- This half shell closes the back of a toy robot's right arm, which houses a dart launcher.
- Datum: elbow; X to the muzzle, Z forward, parting at Z = 0.
- Launcher on X: body 46 mm across from X 30.1 to 58; motor behind it, back to X 1.6; muzzle 29 mm across, leaving the arm at about X 106, with a 32.6 mm flange at X 101.4 to 103.4.
- A trim ring of 37 mm bore is pressed on from X 91.5 to 103.3.
- Front half: screw bosses, 5.4 mm across and 1 mm proud, at (-13.5, 1), (22, 17), (69, ±17.5), (86.6, ±15.5).
- Shoulder: root at (-10.1, 12.4), its axis at 51 degrees to X; 18.2 mm hole in a 1.8 mm wall. Ribs there bear 9.25 mm off the axis, turned 40 degrees. Four wires pass.
- Side trim: 6.6 mm stems on the parting at X 48.
- A child pulls with 20 N at the muzzle, 130 mm from the root. 100,000 yearly.

The launcher is finished before the arm closes, so this shell has only to locate it and carry the child's pull. It is injection moulded in ABS with mostly 1.8 mm walls, and draws straight off its core.

Four ribs along the forearm, at 11 and 19 mm either side of the axis, are cut to a radius of 23.1 mm, 0.1 mm more than the launcher's body. Their end shoulders lean 3 degrees: the launcher drops in easily and ends up held lengthwise.

The narrow nose takes the trim ring outside and traps the muzzle's flange inside. Two of the six screws stand just behind it to keep the seam shut there.

At the shoulder the neck is 18 mm outside and 12.8 inside, which lets the wires through. The pull gives 20 × 130 = 2,600 N mm; half of that on 76 mm³ is 17 MPa, even if the halves slide. A flat on the 24 mm flange behind the neck stops the arm from turning.

Screw heads sink into wells, 3 mm from the parting.

CAD program (FreeCAD, mm):

```python
"""Right arm back."""

import math
import FreeCAD as App
import Part
from FreeCAD import Vector

WALL = 1.8
RIB = 1.2
DRAFT = 0.6  # ribs, bosses and bores
SHELL_DRAFT = 1.5
SEAM_DEPTH, SEAM_WIDTH = 0.45, 0.8  # engraved panel lines
STEM_D = 6.6  # holes in the seam, for the stems of the side trim
SCREW = dict(clear=2.8, boss=5.4, well=5.6, floor=3)  # shells
SPIGOT = 1  # a screw boss enters the other half by this
UPPER_ARM = 16
ELBOW_WALL, FOREARM_END_WALL = 2.6, 3  # these take a hand's leverage when the arm is forced against its stop
ELBOW_BEND = 51
ARM_SWIVEL = 40
ARM_NECK_D, ARM_FLANGE_D, ARM_FLANGE, ARM_KEY = 18, 24, (-7.7, -4.7), 9.2  # along the upper arm, from its root
DISC_X = 48
ARM_SCREWS = ((-13.5, -1), (22, -17), (69, 17.5), (69, -17.5), (86.6, 15.5), (86.6, -15.5))
ELBOW_SEAM_X = 17.5
NOSE_D = 37
NOSE_X = (91.5, 105.5)
MUZZLE_D = 29
DRUM_X = 30.1
DRUM_R = 23
GUIDE_X = (55, 58)


def slanted(a, b, front, back, n=2.5, peak=0.5):
    """A section on the chord from a to b, which rises by front on the +Z side and by back on the other."""
    return (*a, *b, front, back, n, n, peak)


def chord(row):
    """A section's ends, the direction between them, and the direction in which the loft runs on."""
    a, b = complex(*row[:2]), complex(*row[2:4])
    return a, b, (b - a) / abs(b - a), (b - a) / abs(b - a) * 1j


def moved_in(row, at_a, at_b, front, back, along=0.0):
    a, b, across, on = chord(row)
    a, b = a + across * at_a + on * along, b - across * at_b + on * along
    return (a.real, a.imag, b.real, b.imag, row[4] - front, row[5] - back, *row[6:])


def running(lengths):
    """The running total of some lengths, from 0."""
    run = [0]
    for length in lengths:
        run.append(run[-1] + length)
    return run


def interval(run, s):
    """The index of the last running total that s has reached."""
    return sum(r <= s for r in run) - 1


def spaced(rows, step):
    """Sections at even steps, on curves that pass through the given ones and never overshoot them."""
    dist = math.dist
    gaps = [max(dist(a[:2], b[:2]), dist(a[2:4], b[2:4]),
                math.hypot(dist(a[:4], b[:4]) / 2, max(abs(a[4] - b[4]), abs(a[5] - b[5]))))
            for a, b in zip(rows, rows[1:])]
    rates = [[(v - u) / h for u, v in zip(a, b)] for a, b, h in zip(rows, rows[1:], gaps)]
    slopes = [rates[0],
              *([2 * p * q / (p + q) if p * q > 0 else 0 for p, q in zip(a, b)] for a, b in zip(rates, rates[1:])),
              rates[-1]]
    run, count, out = running(gaps), max(round(sum(gaps) / step), 8), []
    for i in range(count + 1):
        s = run[-1] * i / count
        k = min(interval(run, s), len(gaps) - 1)
        t, h = (s - run[k]) / gaps[k], gaps[k]
        out.append(tuple((1 + 2 * t) * (1 - t) ** 2 * a + t * (1 - t) ** 2 * h * p
                         + t * t * (3 - 2 * t) * b + t * t * (t - 1) * h * q
                         for a, b, p, q in zip(rows[k], rows[k + 1], slopes[k], slopes[k + 1])))
    return out


def offset_rows(rows, wall):
    """The sections of the surface that lies one wall inside; the last end is open."""
    out, chords = [], [chord(r) for r in rows]
    crowns = [a + (b - a) * r[8] for (a, b, _, _), r in zip(chords, rows)]
    for k, (row, (a, b, across, _)) in enumerate(zip(rows, chords)):
        if abs(((crowns[k] - crowns[0]) / chords[0][2]).imag) < wall:
            continue
        near = range(max(k - 200, 0), min(k + 200, len(rows)))
        rails = [[(chords[j][0] - a) / across for j in near], [(b - chords[j][1]) / across for j in near]]
        for i in (4, 5):
            rails.append([complex(row[i] - rows[j][i], ((crowns[j] - crowns[k]) / across).imag) for j in near])
        out.append(moved_in(row, *(max(p.real + math.sqrt(wall ** 2 - p.imag ** 2) for p in rail if abs(p.imag) < wall)
                                   for rail in rails)))
    out = [r for r in out if min(r[4], r[5], math.dist(r[:2], r[2:4]) / 2) > 1.5]
    return out + [moved_in(out[-1], 0, 0, 0, 0, 1)]


def spline(points, start, end):
    """A cubic spline through points at the parameters 0, 1, 2..., with these derivatives at its ends."""
    last = len(points) - 1
    slopes = [start] + [Vector(0, 0, 0)] * (last - 1) + [end]
    for _ in range(40):
        for i in range(1, last):
            slopes[i] = ((points[i + 1] - points[i - 1]) * 3 - slopes[i - 1] - slopes[i + 1]) * 0.25
    poles = [points[0], points[0] + start * (1 / 3)]
    for i in range(1, last):
        poles.append(points[i] * 2 - points[i + 1] + (slopes[i] * 2 + slopes[i + 1]) * (1 / 3))
    poles += [points[-1] - end * (1 / 3), points[-1]]
    curve = Part.BSplineCurve()
    curve.buildFromPolesMultsKnots(poles, [4] + [1] * (last - 1) + [4], [float(i) for i in range(last + 1)], False, 3)
    return curve.toShape()


def arch(row, lean, tilt):
    """Half of a section. Its flanks lean in by lean and its plane by tilt, for draft."""
    a, b, across, on = chord(row)
    high, width, fine = row[5], abs(b - a), []
    for k in range(401):
        turn, end = k * math.pi / 400, k > 200
        rise = abs(math.sin(turn)) ** (2 / row[6 + end]) if 0 < k < 400 else 0
        half = width * (1 - row[8] if end else row[8])
        reach = math.copysign(abs(math.cos(turn)) ** (2 / row[6 + end]), math.cos(turn))
        spot = a + across * (width * row[8] - (half - min(lean * high, half / 2) * rise) * reach) + on * tilt * high * rise
        fine.append(Vector(spot.real, spot.imag, -high * rise))
    run, count = running((q - p).Length for p, q in zip(fine, fine[1:])), 16
    points = [fine[0]]
    for k in range(1, count):
        s = run[-1] * k / count
        i = interval(run, s)
        points.append(fine[i] + (fine[i + 1] - fine[i]) * ((s - run[i]) / (run[i + 1] - run[i])))
    points.append(fine[-1])
    ends = []
    for way in (1, -1):
        w = across * lean + on * tilt * way
        ends.append(Vector(w.real, w.imag, -way).normalize() * (run[-1] / count))
    return spline(points, *ends)


def body(rows, wall=0.0, step=4.0):
    """The half of a sculpted body below the parting; with wall, the room inside it."""
    rows = spaced(rows, 0.1 if wall else 0.5)
    rows = spaced(offset_rows(rows, wall) if wall else rows, step)
    slope, arches = math.tan(math.radians(SHELL_DRAFT)), []
    for k, row in enumerate(rows):
        before, after = rows[max(k - 1, 0)], rows[min(k + 1, len(rows) - 1)]
        runs = [(complex(*after[i:i + 2]) - complex(*before[i:i + 2])) / chord(row)[2] for i in (0, 2)]
        steep = max(abs(run) / max(abs(run.imag), 1e-6) for run in runs)
        arches.append(Part.Wire([arch(row, slope * min(steep, 3), slope * (1 - 2 * k / (len(rows) - 1)) * 0.6)]))
    face = Part.makeLoft(arches, False, False, False, 8).Faces[0]
    rails = [e for e in face.Edges if abs(e.CenterOfMass.z) < 1e-3]
    tips = [e for e in face.Edges if abs(e.CenterOfMass.z) >= 1e-3]
    chords = [Part.Edge(e.Vertexes[0], e.Vertexes[1]) for e in tips]
    faces = [face, Part.Face(Part.Wire([rails[0], chords[0], rails[1], chords[1]]))]
    faces += [Part.Face(Part.Wire([e, c])) for e, c in zip(tips, chords)]
    shell = Part.makeShell(faces)
    shell.sewShape()
    return Part.makeSolid(shell)


def outline(points, z=0.0, inset=0.0, least=0.15):
    """A closed outline through corners (x, y) or (x, y, radius), drawn in by inset; no radius shrinks under least."""
    spots = [complex(*p[:2]) for p in points]
    hand = math.copysign(1, sum((a.conjugate() * b).imag for a, b in zip(spots, spots[1:] + spots[:1])))
    corners = []
    for k, here in enumerate(spots):
        come, go = here - spots[k - 1], spots[(k + 1) % len(spots)] - here
        come, go = come / abs(come), go / abs(go)
        turn = math.atan2((go / come).imag, (go / come).real)
        here += (come + go) * 1j * hand * inset / (1 + math.cos(turn))
        radius = max(points[k][2] - inset * hand * math.copysign(1, turn), least) if len(points[k]) > 2 else 0
        back = radius * abs(math.tan(turn / 2))
        if radius:
            middle = here + (go - come) / abs(go - come) * radius * (1 / math.cos(turn / 2) - 1)
            corner = (here - come * back, middle, here + go * back)
        else:
            corner = (here,)
        corners.append([Vector(p.real, p.imag, z) for p in corner])
    edges = []
    for a, b in zip(corners, corners[1:] + corners[:1]):
        if len(a) > 1:
            edges.append(Part.Arc(*a).toShape())
        edges.append(Part.LineSegment(a[-1], b[0]).toShape())
    return Part.Wire(edges)


def prism(points, z0, z1, draft=DRAFT):
    """An outline extruded from z0 to z1, shrinking by draft on its way."""
    return Part.makeLoft([outline(points, z0), outline(points, z1, abs(z1 - z0) * math.tan(math.radians(draft)))], True, True)


def post(at, d, z0, z1, draft=DRAFT):
    """A round post or pin of diameter d at z0, shrinking by draft toward z1."""
    base, way, length = Vector(*at, z0), Vector(0, 0, z1 - z0), abs(z1 - z0)
    if draft:
        return Part.makeCone(d / 2, d / 2 - length * math.tan(math.radians(draft)), length, base, way)
    return Part.makeCylinder(d / 2, length, base, way)


def rib(a, b, tip, root, thick=RIB):
    """A straight rib from a to b, which thickens from its tip to its root."""
    a, b = complex(*a), complex(*b)
    side = (b - a) / abs(b - a) * 0.5j * thick
    return prism([(p.real, p.imag) for p in (a - side, b - side, b + side, a + side)], tip, root, -DRAFT)


def barrel(profile, wall=0.0):
    """A profile of (x, radius) turned about X, the half below the parting; with wall, the room inside it."""
    face = Part.Face(outline([p if p[1] else (p[0], -wall) for p in profile], 0, wall))
    return face.revolve(Vector(0, 0, 0), Vector(-1, 0, 0), 180)


def rod(start, angle, d, length):
    """A round bar that lies in the parting."""
    bar = Part.makeCylinder(d / 2, length, Vector(0, 0, 0), Vector(1, 0, 0))
    bar.rotate(Vector(0, 0, 0), Vector(0, 0, 1), angle)
    bar.translate(Vector(*start, 0))
    return bar


def box_corners(x0, x1, y0, y1):
    return [(x0, y0), (x1, y0), (x1, y1), (x0, y1)]


def polar(radius, angle, about=(0, 0)):
    return about[0] + radius * math.cos(math.radians(angle)), about[1] + radius * math.sin(math.radians(angle))


def well_bosses(spots, size=SCREW):
    bosses = []
    for at in spots:
        boss = post(at, size["well"] + 2.6, 0.5, -55, -DRAFT)
        # the cone's seam edge goes into the wall at the nose
        boss.rotate(Vector(*at, 0), Vector(0, 0, 1), math.copysign(150, -at[1]))
        bosses.append(boss)
    return bosses


def wells(spots, size=SCREW):
    """For each screw: the seat of the other half's spigot, the clearance hole, and the well that takes head and driver."""
    return [tool for at in spots for tool in (post(at, size["boss"] + 0.2, 0.5, -SPIGOT),
                                              post(at, size["clear"], -SPIGOT, -size["floor"], 0),
                                              post(at, size["well"], -size["floor"], -60, -DRAFT))]


FOREARM = ((7.5, 0), (8.5, 13), (12, 24, 9), (DISC_X, 30.1, 175), (83.2, 25.5, 2), (84.6, 22.3), (NOSE_X[0] - 0.3, 21.8),
           (NOSE_X[0], NOSE_D / 2), (NOSE_X[1] - 0.2, NOSE_D / 2, 0.8), (NOSE_X[1] + 0.6, 0))

# The root of the upper arm; X runs along it to the elbow.
ROOT_PLACE = (App.Placement(Vector(0, 0, 0), App.Rotation(Vector(0, 0, 1), ELBOW_BEND))
              * App.Placement(Vector(-UPPER_ARM, 0, 0), App.Rotation()))


def upper_arm_rows():
    bend, root = ELBOW_BEND, polar(UPPER_ARM + 2.3, ELBOW_BEND + 180)
    outer, inner = polar(20, bend + 90, root), polar(15.5, bend - 90, root)
    return (slanted(outer, inner, 17, 17, 2.1),
            slanted(((outer[0] - 10) / 2 - 1.2, (outer[1] + 11) / 2 + 1.2), ((inner[0] - 0.5) / 2, (inner[1] - 15.5) / 2), 16, 16, 2.1),
            slanted((-10, 11), (-0.5, -15.5), 14.7, 14.7, 2.1), slanted((2, 14.3), (3.5, -13), 13.7, 13.7, 2.1),
            slanted((14, 13.5), (14, -12.7), 13.3, 13.3, 2.1))


def arm_openings():
    neck = rod((-9, 0), 0, ARM_NECK_D - 2 * ELBOW_WALL, 10.5).transformed(ROOT_PLACE.toMatrix())
    end = rod((NOSE_X[1] - 3, 0), 0, MUZZLE_D + 0.3, 6)
    return [neck, end, *(rod((DISC_X, way * 22), way * 90, STEM_D, 9) for way in (-1, 1))]


def arm_ribs():
    root = -32
    ribs = [rib((DISC_X - 5, way * 25.7), (DISC_X + 5, way * 25.7), 0.5, root, 2.6) for way in (-1, 1)]
    ribs += [rib((DRUM_X - 3, way * y), (GUIDE_X[1] + 3, way * y), -tip, root) for way in (-1, 1) for y, tip in ((11, 14.5), (19, 9))]
    return ribs


def launcher_seat():
    """The launcher's place in the ribs, from its gearbox to its guide plate; the ends are drafted as a lead-in"""
    ends = prism(box_corners(DRUM_X - 1.2, GUIDE_X[1] + 1.2, -30, 30), 1, -DRUM_R, 3)
    lands = prism(box_corners(0, 2 * GUIDE_X[1], -20.5, 20.5), 0, -13)  # the outer ribs end blunt
    drum = Part.makeCylinder(DRUM_R + 0.1, 2 * GUIDE_X[1], Vector(0, 0, 0), Vector(1, 0, 0))
    return ends.common(drum.fuse(lands))


def arm_half():
    rows, skin = upper_arm_rows(), barrel(FOREARM)
    bore = [(x + (FOREARM_END_WALL - WALL) * (x < DRUM_X), *rest) for x, *rest in FOREARM]
    hollow = barrel(bore, WALL).fuse(body(rows, ELBOW_WALL)).removeSplitter()
    seat = launcher_seat()
    inside = [solid for tool in arm_ribs() for solid in tool.cut(seat).Solids] + well_bosses(ARM_SCREWS)
    room = hollow.cut(inside)

    # engraved panel line, down to the surface inside
    seam = rib((ELBOW_SEAM_X, -30), (ELBOW_SEAM_X, 30), 0.5, -32, SEAM_WIDTH - 0.3).cut(barrel(FOREARM, SEAM_DEPTH))
    half = skin.cut(seam)
    half = half.fuse(body(rows)).removeSplitter()
    neck = barrel([(ARM_FLANGE[0] - 0.1, 0), (ARM_FLANGE[0] + 0.2, ARM_FLANGE_D / 2), (ARM_FLANGE[1] - 0.2, ARM_FLANGE_D / 2),
                   (ARM_FLANGE[1], ARM_NECK_D / 2),
                   (-1.2, ARM_NECK_D / 2), (-1.2, 0)])
    half = half.fuse(neck.transformed(ROOT_PLACE.toMatrix())).removeSplitter()
    half = half.cut(room)

    swivel = App.Placement(Vector(0, 0, 0), App.Rotation(Vector(1, 0, 0), ARM_SWIVEL + 180))
    flat = Part.makeBox(4, 20, 4, Vector(ARM_FLANGE[1] - 3.9, -10, ARM_KEY))
    flat = flat.transformed((ROOT_PLACE * swivel).toMatrix())
    half = half.cut([*arm_openings(), flat])
    return half.cut(wells(ARM_SCREWS)).removeSplitter()


result = arm_half().mirror(Vector(0, 0, 0), Vector(0, 1, 0))
Part.show(result)
```
